A drone's motor sits on top of a round arm tube, and this plate joins the two. Datum: the motor's axis, x along the tube.

- Below: two tube clamps, each 42 mm wide and 10 mm along the tube, centred at x ±36, with M3 bolts at (±36, ±16.5). Their tops are 2.5 mm above the tube.
- A 3 mm spring pin stands up from the inner clamp at (−36, 0) and must set the motor's position.
- Above: a motor foot 64 mm across, with four M3 threads on a 32 mm circle, at 45 degrees to x. The screws come from below, with heads 1.7 mm high.
- The lower bearing, 16 mm outside, lies flush with the foot and must be kept in.
- The shaft's end, with a 12 mm clip, turns there and reaches 2.2 mm below the foot.
- Thrust 47 N, torque 1.35 N m.
- 360 a year, outdoors.

With flat faces above and below, this can be a plain laser-cut plate, in anodised 6061.

The shaft's end sets the thickness. At 3 mm the plate hides its 2.2 mm with 0.8 mm to spare, so nothing turning comes near the tube. Strength follows easily: 47 N in the middle of a 72 mm span gives 0.85 N m, and across the centre hole that is 13 MPa.

The centre hole is 13.5 mm. It clears the 12 mm clip, yet its rim covers 1.25 mm of the bearing's outer ring all round and keeps it in.

The outline is an 84 × 42 mm rectangle over the clamps, joined to a 58 mm disc under the motor's foot. The pin's hole is 3.2 mm and the bolt holes are 3.4 mm, so the pin places the plate before the bolts clamp it.

CAD program (CadQuery, mm):

```python
"""Motor plate."""

import math
import cadquery as cq

M3_CLEAR = 3.4
MOUNT_BOLT = (36, 16.5)
MOUNT_PLATE, MOUNT_T, MOUNT_R, MOUNT_HOLE = (84, 42), 3, 29, 13.5
MOUNT_PIN = (3, 6)  # through plate, inner clamp and tube: it sets the motor's place and roll
MOTOR_PCD = 32


def sin(degrees):
    return math.sin(math.radians(degrees))


def cos(degrees):
    return math.cos(math.radians(degrees))


def corners(x, y):
    return [(x, y), (-x, y), (-x, -y), (x, -y)]


def polar(r, degrees):
    return r * cos(degrees), r * sin(degrees)


MOTOR_SCREWS = [polar(MOTOR_PCD / 2, 45 + 90 * k) for k in range(4)]

result = (
    cq.Workplane("XY")
    .box(*MOUNT_PLATE, MOUNT_T, centered=(True, True, False))
    .edges("|Z")
    .fillet(4)
    .union(cq.Workplane("XY").circle(MOUNT_R).extrude(MOUNT_T))
    .faces(">Z")
    .workplane(origin=(0, 0, 0))
    .hole(MOUNT_HOLE)  # its rim holds the lower bearing in
    .pushPoints([(-MOUNT_BOLT[0], 0)])
    .hole(MOUNT_PIN[0] + 0.2)
    .pushPoints(corners(*MOUNT_BOLT) + MOTOR_SCREWS)
    .hole(M3_CLEAR)
)
```
